- A frame with a bright, metallic look round the camera of a small quadcopter, the first thing a buyer sees from the front.
- Seat: the camera housing's flat front, 13.6 x 10.4 mm with R0.5 corners. The outlines should be flush.
- Location: a black pad in the middle of that front, 9.8 x 6.6 mm and 0.4 mm high, with the lens hole at its centre. The pad must stay visible.
- Fixing: glued to the seat.
- Space ahead of the seat: 3 mm, or the frame touches the ground when the camera looks down.
- Load: handling only; fingers push on it to tilt the camera.
- Quantity: 200,000 a year. Every gram at the nose counts.

The frame needs a metal look but carries almost no load, so it is moulded in plating-grade ABS and finished in bright nickel-chrome. A metal frame would be heavier for the same look.

It is 1.1 mm thick, well inside the 3 mm allowed. The window is 10 x 6.8 mm, which leaves 0.1 mm a side round the pad, enough for the thin plating, and an even border of 1.8 mm. The pad reaches only 0.4 mm into the window, so the black face lies sunk behind the frame.

A sloping step, 0.3 mm deep, runs round the window, and a 0.15 mm chamfer breaks the outer edge. Both catch the light, and the chamfer spares the fingers that tilt the camera.

The model, in OpenSCAD:

```openscad
// Bezel.

$fn = 96;

CAMERA_ROWS = [[0, 19, 11.6, 2.4], [5.5, 17.6, 11.3, 1.8], [11.3, 13.6, 10.4, 0.5]];  // station, width, height, corner
BEZEL_THICK = 1.1;
BEZEL_WINDOW = [10, 6.8];
BEZEL_STEP = 0.8;
BEZEL_SINK = 0.3;

BEZEL_CHAMFER = 0.15;
WINDOW_CORNER = 0.3;
STEP_CORNER = 0.8;
STEP_TAPER = 35;
eps = 0.01;

last_row = CAMERA_ROWS[len(CAMERA_ROWS) - 1];
width = last_row[1];
height = last_row[2];
corner = last_row[3];

// Places children at the corner centres of a rounded rectangle
module at_corners(size, r) {
    for (x = [-1, 1], y = [-1, 1])
        translate([x * (size[0] / 2 - r), y * (size[1] / 2 - r), 0])
            children();
}

module body() {
    hull()
        at_corners([width, height], corner) {
            cylinder(h = BEZEL_THICK - BEZEL_CHAMFER, r = corner);
            cylinder(h = BEZEL_THICK, r = corner - BEZEL_CHAMFER);
        }
}

module window() {
    translate([0, 0, -eps])
        hull()
            at_corners(BEZEL_WINDOW, WINDOW_CORNER)
                cylinder(h = BEZEL_THICK + 2 * eps, r = WINDOW_CORNER);
}

// Recess around the window, narrowing downwards
module step() {
    translate([0, 0, BEZEL_THICK - BEZEL_SINK])
        hull()
            at_corners([for (s = BEZEL_WINDOW) s + 2 * BEZEL_STEP], STEP_CORNER)
                cylinder(
                    h = BEZEL_SINK + eps,
                    r1 = STEP_CORNER - BEZEL_SINK * tan(STEP_TAPER),
                    r2 = STEP_CORNER + eps * tan(STEP_TAPER)
                );
}

difference() {
    body();
    window();
    step();
}
```
